One pin does two jobs in a buildable toy: it fastens a link, and beyond the link it carries a roller or spaces off an outer arm. Datum: pin axis, z = 0 at the link's outer face, z outward. Millimetres.

- Link: 3.5 hole from z −7.1 to 0. In half the places a plate follows, with the same hole down to z −12.5. The holes measure 3.5 only on a short land, 0.6 long in the link and 0.8 in the plate, or 1.2 in the link where no plate follows; beyond their lands they open to 3.54 and more.
- Roller: hexagon bore 4.7 across flats, from z 1.0 to 7.2, turning slowly without oil.
- Arm: inner face at z 7.4; a 3.5 hole, or in half the places the round end of a 3.5 slot, through to z 10.6, then a recess 4.7 across to z 12.4. The arm must click on and pull off again, with the pin turned any way.
- The link end should hold with 20 to 30 N and be drawn by hand.
- Nothing may stand out beyond z 12.4.
- Eight per toy, 1,600,000 a year.

Repeated snapping and dry running both suit acetal, and at 1.6 million a year it is moulded in one shot, parted lengthwise.

The shank is 3.54 across and 11.5 long, so it is 0.04 tight on the holes' lands and reaches 4.4 into the plate. A collar 5.4 × 0.8 stops it on the link and leaves the roller 0.2. The journal is 4.5 across, 0.2 loose in the roller, and its shoulder at z 7.4 seats the arm. It is cored from both sides to avoid a thick section.

The end is split by a slit 1.3 wide and 7 deep. Barbs 0.3 high catch in the arm's recess; at a slot's end, one of them may have to hold alone. They are only 2.2 wide: at that width a leg has to bend 0.37 to pass the round hole, and a full-width barb would jam on its corners. A 0.3 ramp behind each barb lets the arm come off. The tip ends at 12.4, flush with the arm.

The model, in build123d:

```python
"""Axle pin. Shank for the link, collar, journal for the roller, and a split end that snaps into the arm."""

from build123d import *

SLIP = 0.1  # clearance where one piece only lies in another
PIN_FIT = 0.04  # interference of the pins
HOLE_D = 3.5  # the kit's pin hole
BODY_HALF_W = 19.5
LINK_T = 6.5
LINK_LAND = (5.6, 0.6)  # width and height of the raised land round the link's holes, on its outer face
ARM_T = 5
ARM_RECESS = (4.7, 1.8)
PIN_D = HOLE_D + PIN_FIT
PIN_SHANK = 11.5
AXLE_COLLAR = (5.4, 0.8)
AXLE_D = 4.5
AXLE_END_D = HOLE_D - SLIP
AXLE_BARB = 0.3
AXLE_BARB_W = 2.2  # so narrow that each leg passes a round hole with 0.37 of its 0.5 travel
AXLE_RAMP = 0.3  # behind the barb, so that the arm pulls off again
AXLE_SLIT = (1.3, 7)
AXLE_CORING = (2.6, 1.2, 3)
ARM_X = 34
AXLE_X = BODY_HALF_W + LINK_T + LINK_LAND[1]
LOW = (Align.CENTER, Align.CENTER, Align.MIN)


def pin_shank():
    """Points of the push-fit shank, from the axis at its inner end to the collar."""
    return [(0, -PIN_SHANK), (PIN_D / 2 - 0.4, -PIN_SHANK), (PIN_D / 2, 0.6 - PIN_SHANK), (PIN_D / 2, 0)]


collar_r, collar = AXLE_COLLAR[0] / 2, AXLE_COLLAR[1]
shoulder, end_r = ARM_X - AXLE_X, AXLE_END_D / 2
catch, tip = shoulder + ARM_T - ARM_RECESS[1], shoulder + ARM_T
barb_r = HOLE_D / 2 + AXLE_BARB
with BuildPart() as pin:
    with BuildSketch(Plane.XZ):
        Polygon(*pin_shank(), (collar_r, 0), (collar_r, collar), (AXLE_D / 2, collar), (AXLE_D / 2, shoulder), (end_r, shoulder), (end_r, catch),
                (barb_r, catch + AXLE_RAMP), (barb_r, catch + AXLE_RAMP + 0.2), (end_r - 0.2, tip), (0, tip), align=None)
    revolve(axis=Axis.Z)
    with BuildSketch(Plane.YZ):
        with Locations((0, tip)):
            SlotOverall(2 * AXLE_SLIT[1], AXLE_SLIT[0], rotation=90)
    extrude(amount=AXLE_D, both=True, mode=Mode.SUBTRACT)
    with Locations(*((side * AXLE_D / 2, 0, collar + AXLE_CORING[2] / 2 + 0.4) for side in (1, -1))):  # the journal is cored from both sides
        Box(*AXLE_CORING, mode=Mode.SUBTRACT)
    with Locations(*((side * (AXLE_BARB_W / 2 + 1), 0, catch) for side in (1, -1))):  # flats beside the barbs
        Box(2, AXLE_D, ARM_T, align=LOW, mode=Mode.SUBTRACT)

result = pin.part
```
